- Job: collects torque from three planets and delivers it to a hub outside the reducer.
- Datum: the mounting face, outward positive.
- Bearings, both 10 mm bore: one from -4 to 2 mm, one from -9.8 to -4.8 mm. A housing shoulder lies between their outer rings, and the shaft must be held both ways through them, with under 0.3 mm end play.
- Planets: 6 mm wide, from -20.9 to -14.9 mm, turning on 4 × 10 mm hardened rollers at 11 mm radius, 120° apart.
- Around the planets, fixed gear teeth leave a 31.2 mm bore. The front housing ends at -10 mm.
- Hub: 10 mm bore, 8 mm over its flat, 15 mm long, outside a 6 mm plate.
- Peak torque 9.8 N m, either way; 78 N across at 10 mm; 34 N along.
- Greased inside, dry air outside; 4,000 a year.

Peak torque puts 297 N on each roller, so the disc that holds them must stay square to the shaft. Disc and shaft are one piece of heat-treated 42CrMo4, turned from bar. The journal is ground while still round; pin seats and flat are cut afterwards.

The disc is 30 mm across, 0.6 mm inside the fixed teeth, and 4.3 mm thick. Its seats are reamed to 3.985 mm for a press fit, 4 mm deep, down to a ledge that sets the rollers' height.

A 12.5 mm collar bears on the inner bearing through a shim. A groove for an E-clip, 1.1 mm wide and 8 mm in diameter, holds the shaft the other way. There, peak shear is 16 × 9,800 / (π × 8³) = 97 MPa. A 9.6 mm relief beside the collar lets the grinding wheel run out.

The shaft ends at 22.5 mm and its flat is 15.3 mm long, enough for the hub.

CAD program (FreeCAD, mm):

```python
"""Output shaft. Origin under the collar; the flat faces +x."""

import math
import FreeCAD as App
import Part
from FreeCAD import Vector

REAR_H = 13.5
RING_H = 18
FRONT_H = 8.5
LEAD_IN = 0.3  # on both rims of the disc
SMALL_LEAD_IN = 0.2  # at the mouths of the pin seats
BOSS_H = 2
SHAFT_D = 10  # ground to h6, a push fit in both bearings
OUTER_W = 6
INNER_W = 5
SHOULDER_H = 0.8
SHAFT_OUT = 22.5  # above the mounting face
SHAFT_CHAMFER = 0.4
FLAT_L, FLAT_ACROSS = 15.3, 8
COLLAR_D, COLLAR_H = 12.5, 0.5
RELIEF_D, RELIEF_W = 9.6, 1  # run-out for the grinding wheel
CENTRE_D, CENTRE_ANGLE, CENTRE_DRILL_D, CENTRE_DRILL_H = 3.35, 60, 1.6, 3.4  # centre hole DIN 332 A 1.6, in the carrier
CLIP_T = 1
GROOVE_D = 8
GROOVE_W = 1.1
END_PLAY = 0.05  # over the clip
SHIM_T = 0.1
PLANETS, ORBIT_R = 3, 11
PIN_D = 4
PIN_SEAT_D = PIN_D - 0.015
PIN_DRILL_D, PIN_LEDGE = 3.6, 0.3  # the reamer stops short, and the pin is pressed down to the ledge that it leaves
CARRIER_D = 30
OUTPUT_CARRIER_H = 4.3
RING_Z = REAR_H
FRONT_Z = RING_Z + RING_H
FACE_Z = FRONT_Z + FRONT_H
CLIP_Z = FACE_Z + BOSS_H
OUTER_BEARING_Z = CLIP_Z - OUTER_W
INNER_BEARING_Z = OUTER_BEARING_Z - SHOULDER_H - INNER_W
SHIM_Z = INNER_BEARING_Z - SHIM_T
COLLAR_Z = SHIM_Z - COLLAR_H
GROOVE_AT = CLIP_Z + CLIP_T + END_PLAY - GROOVE_W - COLLAR_Z
SHAFT_TOP = FACE_Z + SHAFT_OUT - COLLAR_Z


def polar(radius, angle):
    return radius * math.cos(math.radians(angle)), radius * math.sin(math.radians(angle))


def circle_of(diameter, count, first=0):
    return [polar(diameter / 2, first + 360 * k / count) for k in range(count)]


PIN_PLACES = circle_of(2 * ORBIT_R, PLANETS)


def rims(part, diameter, *heights):
    """The circular edges of that diameter at those heights."""
    return [e for e in part.Edges if isinstance(e.Curve, Part.Circle) and abs(2 * e.Curve.Radius - diameter) < 1e-4 and any(abs(e.Curve.Center.z - z) < 1e-4 for z in heights)]


def groove(diameter, width, z):
    """A ring that cuts the shaft down to that diameter, from z upwards."""
    ring = Part.makeCylinder(SHAFT_D, width, Vector(0, 0, z))
    return ring.cut(Part.makeCylinder(diameter / 2, width, Vector(0, 0, z)))


def carrier(height):
    """A disc with three pin seats, hanging from z = 0; the pins stand out below."""
    disc = Part.makeCylinder(CARRIER_D / 2, height, Vector(0, 0, -height))
    disc = disc.makeChamfer(LEAD_IN, rims(disc, CARRIER_D, 0, -height))
    for x, y in PIN_PLACES:
        disc = disc.cut(Part.makeCylinder(PIN_SEAT_D / 2, height - PIN_LEDGE, Vector(x, y, -height)))
        disc = disc.cut(Part.makeCylinder(PIN_DRILL_D / 2, height + 2, Vector(x, y, -height - 1)))
    return disc.makeChamfer(SMALL_LEAD_IN, rims(disc, PIN_SEAT_D, -height))


disc = carrier(OUTPUT_CARRIER_H)
shaft = Part.makeCylinder(SHAFT_D / 2, SHAFT_TOP)
shaft = shaft.makeChamfer(SHAFT_CHAMFER, rims(shaft, SHAFT_D, SHAFT_TOP))
shaft = shaft.fuse(Part.makeCylinder(COLLAR_D / 2, COLLAR_H)).removeSplitter()  # bears on the inner bearing's inner ring
shaft = shaft.cut(groove(GROOVE_D, GROOVE_W, GROOVE_AT))
shaft = shaft.cut(groove(RELIEF_D, RELIEF_W, COLLAR_H))
shaft = shaft.cut(Part.makeBox(SHAFT_D, SHAFT_D, FLAT_L, Vector(FLAT_ACROSS - SHAFT_D / 2, -SHAFT_D / 2, SHAFT_TOP - FLAT_L)))
shaft = shaft.fuse(disc).removeSplitter()  # the output carrier
centre = Vector(0, 0, -OUTPUT_CARRIER_H)
shaft = shaft.cut(Part.makeCone(CENTRE_D / 2, 0, CENTRE_D / 2 / math.tan(math.radians(CENTRE_ANGLE / 2)), centre))
shaft = shaft.cut(Part.makeCylinder(CENTRE_DRILL_D / 2, CENTRE_DRILL_H, centre))

result = shaft.removeSplitter()
Part.show(result)
```
